A fryer's lift-off control head carries a heater whose two 8 mm legs run forward over the pan's rim, then down into the oil. Design the guard over them; 4,000 a year.

Datum: the head's front face, midway between the legs (±18 mm).
- The legs turn down 33.5 mm forward. Their flange on the head is 73 x 20 mm.
- The pan's rim is 14 mm below; its wall lies 21.4 mm forward at 67 mm down.
- M4 screws come from inside the head at ±43.5 mm.
- Oil levels to be shown: 89 and 119 mm down.
- As the head is lowered, the part must guide it to about 1 mm off the pan's wall.
- The draining basket hangs here by a loop of 4 mm wire, 60 mm wide overall and turned down 14 mm, pulling with 60 N: 56 N forward and 22 N down.
- Keep within 50 mm forward.

One piece of 1.5 mm 304 stainless, laser-cut and bent, does four jobs.

**Guard.** It is 100 mm wide and stands 39 mm forward, its inner face touching the legs. It reaches 124 mm down, past the lower oil level. Side returns of 8 mm stiffen the front.

**Fixing.** The rear flange is cut away round the heater's flange, which leaves two ears. Their 6 mm holes take the pilots of M4 weld nuts.

**Guiding.** Each return grows into a ramped heel that ends 22.5 mm forward, 1.1 mm off the pan's wall. When the hung basket tips the cover, the legs steady it at once and the heels catch it after 1.1 mm, as the ears alone are too weak for that.

**Basket and oil.** A slot of 76 x 15 mm in the top takes the loop with play. A lug 12 mm wide, bent up 6 mm at its front edge, guides the loop in. Two slots, 24 x 2 mm, mark the oil levels.

CAD program (FreeCAD, mm):

```python
"""Element cover."""

import FreeCAD as App
import Part
from FreeCAD import Vector

STOUT = 1.5
NOTCH = 2.5
SCREW_D = 4
PILOT_D = 6
BODY_H = 210
FOOT_H = 12
BODY_TOP = FOOT_H + BODY_H
RIM_H = 8
PAN_DEPTH = 200
RIM_TOP = BODY_TOP + RIM_H
PAN_FLOOR = RIM_TOP - PAN_DEPTH
OIL_LEVELS = (PAN_FLOOR + 95, PAN_FLOOR + 125)  # 6 and 8 litres
FRAME_D = 4
HEAD_Z = 141
PIN_Z = 36
COVER_W, COVER_D, COVER_TOP, COVER_RETURN, LUG_W, LUG_H = 100, 39, 17, 8, 12, 6
RETURN_DROP = 7  # the returns end low enough for the punch
COVER_H, COVER_SCREW_Y, HEEL_D, HEEL_RAMP = 141, 43.5, 16.5, 40
HANGER_X, HANGER_SLOT = 29, (15, 76)  # the front edge of the slot for the basket's hook, and its size
LEG_Z = 103
FLANGE_W = 73
FLANGE_H = 20
SIDES = (-1, 1)
X, Y, Z = Vector(1, 0, 0), Vector(0, 1, 0), Vector(0, 0, 1)

y, foot, high, notch = COVER_W / 2, COVER_TOP - COVER_H, COVER_H - RETURN_DROP, 2.5 * STOUT
edge, under = COVER_D - COVER_RETURN, COVER_TOP - STOUT
bend = 2 * STOUT  # outside radius of the folds; the inside radius is one thickness


def round_edges(shape, radius, axis, chosen=lambda centre: True):
    """Fillet the edges along an axis whose centres are chosen."""
    edges = [
        e
        for e in shape.Edges
        if abs(e.tangentAt(e.FirstParameter).dot(axis)) > 0.999 and chosen(e.CenterOfMass)
    ]
    return shape.makeFillet(radius, edges)


# front, top and back
outside = Part.makeBox(COVER_D, COVER_W, COVER_H, Vector(0, -y, foot))
inside = Part.makeBox(COVER_D - 2 * STOUT, COVER_W, COVER_H - STOUT, Vector(STOUT, -y, foot))
outside = round_edges(outside, bend, Y, lambda c: c.z > 0)
inside = round_edges(inside, STOUT, Y, lambda c: c.z > 0)
below_back = Part.makeBox(STOUT, COVER_W, -2 * SCREW_D - foot, Vector(0, -y, foot))
cover = outside.cut(inside).cut(below_back)
for s in SIDES:
    corner = Part.makeBox(
        2 * notch, 2 * notch, high + STOUT, Vector(COVER_D - notch, s * y - notch, foot)
    )
    cover = cover.cut(corner)

# front with its two returns
outside = Part.makeBox(COVER_RETURN, COVER_W, high, Vector(edge, -y, foot))
inside = Part.makeBox(
    COVER_RETURN - STOUT, COVER_W - 2 * STOUT, high, Vector(edge, STOUT - y, foot)
)
outside = round_edges(outside, bend, Z, lambda c: c.x > edge + STOUT)
inside = round_edges(inside, STOUT, Z, lambda c: c.x > edge + STOUT)
cover = cover.fuse(outside.cut(inside)).removeSplitter()

# two heels, level with the head's locating pins, slide down the pan's wall and guide the head
heel = HEEL_D - COVER_RETURN
for heel_y in (y, STOUT - y):
    points = [(0, -HEEL_RAMP), (0, HEEL_RAMP), (-heel, NOTCH), (-heel, -NOTCH), (0, -HEEL_RAMP)]
    outline = Part.makePolygon(
        [Vector(edge + px, heel_y, PIN_Z - LEG_Z + pz) for px, pz in points]
    )
    cover = cover.fuse(Part.Face(outline).extrude(Vector(0, -STOUT, 0)))
cover = cover.removeSplitter()

# the slot that the basket hangs in to drip
slot = Part.makeBox(
    HANGER_SLOT[0],
    HANGER_SLOT[1],
    2 * STOUT,
    Vector(HANGER_X - HANGER_SLOT[0], -HANGER_SLOT[1] / 2, under),
)
slot = round_edges(slot, FRAME_D / 2, Z)
lug_gap = Part.makeBox(
    2 * notch,
    LUG_W + 2 * STOUT,
    2 * STOUT,
    Vector(HANGER_X - notch, -LUG_W / 2 - STOUT, under),
)
cover = cover.cut(slot).cut(lug_gap)

# two ears beside the element's flange
ears_w, ears_h = FLANGE_W + 1, FLANGE_H + 0.4
cover = cover.cut(
    Part.makeBox(2 * STOUT, ears_w, ears_h, Vector(-STOUT, -ears_w / 2, -ears_h / 2))
)
for s in SIDES:
    cover = cover.cut(
        Part.makeCylinder(PILOT_D / 2, 2 * STOUT, Vector(-STOUT, s * COVER_SCREW_Y, 0), X)
    )

# oil level marks
mark_x, mark_y, mark_r = COVER_D - STOUT, 24 / 2, 2 / 2
straight = mark_y - mark_r
for level in OIL_LEVELS:
    z = level - HEAD_Z - LEG_Z
    a = Vector(mark_x, -straight, z + mark_r)
    b = Vector(mark_x, straight, z + mark_r)
    c = Vector(mark_x, straight, z - mark_r)
    d = Vector(mark_x, -straight, z - mark_r)
    outline = Part.Wire(
        [
            Part.LineSegment(a, b).toShape(),
            Part.Arc(b, Vector(mark_x, mark_y, z), c).toShape(),
            Part.LineSegment(c, d).toShape(),
            Part.Arc(d, Vector(mark_x, -mark_y, z), a).toShape(),
        ]
    )
    cover = cover.cut(Part.Face(outline).extrude(Vector(2 * STOUT, 0, 0)))

# the lug, bent up out of the slot
outside = Part.makeBox(notch, LUG_W, LUG_H + STOUT, Vector(HANGER_X, -LUG_W / 2, under))
inside = Part.makeBox(
    notch - STOUT, LUG_W, LUG_H, Vector(HANGER_X + STOUT, -LUG_W / 2, COVER_TOP)
)
outside = round_edges(
    outside, bend, Y, lambda c: c.x < HANGER_X + bend and c.z < COVER_TOP + bend
)
inside = round_edges(
    inside, STOUT, Y, lambda c: c.x < HANGER_X + bend and c.z < COVER_TOP + bend
)
lug = round_edges(outside.cut(inside), 2, X, lambda c: c.z > COVER_TOP + bend)
cover = cover.fuse(lug).removeSplitter()

result = cover
Part.show(result)
```
